Design a screw-in cup that holds the oil supply for the lower bearing of an upright vacuum pump. Technicians change it from below with hand tools.
- Heights are from the pump's base plane, below which nothing may hang.
- Aluminium body: M45 x 1.5 thread up to 7.5 mm; stop shoulder at 10.5 mm, 42.9 to 45.4 mm in diameter; smooth 42 mm bore from 12 to 18 mm, where another ring begins.
- Contents: two felt rings, 5 mm thick, with a 2 mm wick between them, all 34.4 mm across and soaked with 4 ml of oil. The wick's underside must lie at 10 mm.
- A nut spinning at 60,000 rpm hangs down inside the felts to 6.8 mm.
- Vacuum inside, 1 bar outside, sealed by a 39 x 2 mm O-ring.
- Rooms at 5 to 40 °C.
- 2,000 a year.

The cup is both an oil store and part of the vacuum wall. It is turned from solid 6061, which has no joints to leak and expands with the aluminium body.

The floor's upper face lies at 5 mm, so a 5 mm felt brings the wick to 10 mm, and the spinning nut stays 1.8 mm clear. The bore is 12 mm deep, the height of the stack. At 34 mm across it grips the felts lightly.

The O-ring groove has a 39 mm root. In the 42 mm bore this leaves 1.5 mm for a 2 mm cord, a squeeze of 25%. The shoulder below stops the cup with its underside 0.5 mm above the base plane, so the pump never stands on it.

Two blind 2.5 mm holes take a pin spanner and leave 1.25 mm of floor at their points. Even a floor that thin all over would see only 1.24 x 0.1 x (17 / 1.25)² = 23 MPa.

The model, in OpenSCAD:

```openscad
// Oil cup. z = 0 is its underside, CUP_Z above the pump's base plane; only CUP_SEAT counts from that plane.

$fn = 96;

EDGE = 0.4;
SLIP = 0.1;
SPANNER_DEPTH = 2.5;
CUP_THREAD = 45;
CUP_SEAT = 10.5;
CUP_SEAL_D = 42;
CUP_Z = 0.5;
CUP_H = 16.5;
CUP_FLOOR = 4.5;
CUP_BORE = 34;
CUP_SPANNER_R = 15;
CORD_GROOVE = 2.7;  // groove width for a cord of 2
CUP_GROOVE_D = 39;
CUP_GROOVE_Z = 12.5;
PIN_D = 2.5;
THREAD_CHAMFER = 1;
eps = 0.01;

// A blind hole down from z = 0.
module drilled(d, depth, point = 140) {
    tip = d / 2 * tan(90 - point / 2);
    rotate_extrude()
        polygon([[0, eps], [0, -depth - tip], [d / 2, -depth], [d / 2, eps]]);
}

module turned_cup() {
    thread = CUP_THREAD / 2;
    seat = CUP_SEAT - CUP_Z;
    nose = (CUP_SEAL_D - SLIP) / 2;
    root = CUP_GROOVE_D / 2;
    high = CUP_GROOVE_Z + CORD_GROOVE;
    bore = CUP_BORE / 2;

    rotate_extrude()
        polygon([
            [0, 0],
            [thread - THREAD_CHAMFER, 0], [thread, THREAD_CHAMFER],
            [thread, seat - EDGE], [thread - EDGE, seat],
            [nose, seat],
            [nose, CUP_GROOVE_Z], [root, CUP_GROOVE_Z],
            [root, high], [nose, high],
            [nose, CUP_H - EDGE], [nose - EDGE, CUP_H],
            [bore + EDGE, CUP_H], [bore, CUP_H - EDGE],
            [bore, CUP_FLOOR], [0, CUP_FLOOR]
        ]);
}

difference() {
    turned_cup();
    for (y = [-CUP_SPANNER_R, CUP_SPANNER_R])
        translate([0, y, 0])
            rotate([180, 0, 0])
                drilled(PIN_D, SPANNER_DEPTH, point = 118);
}
```
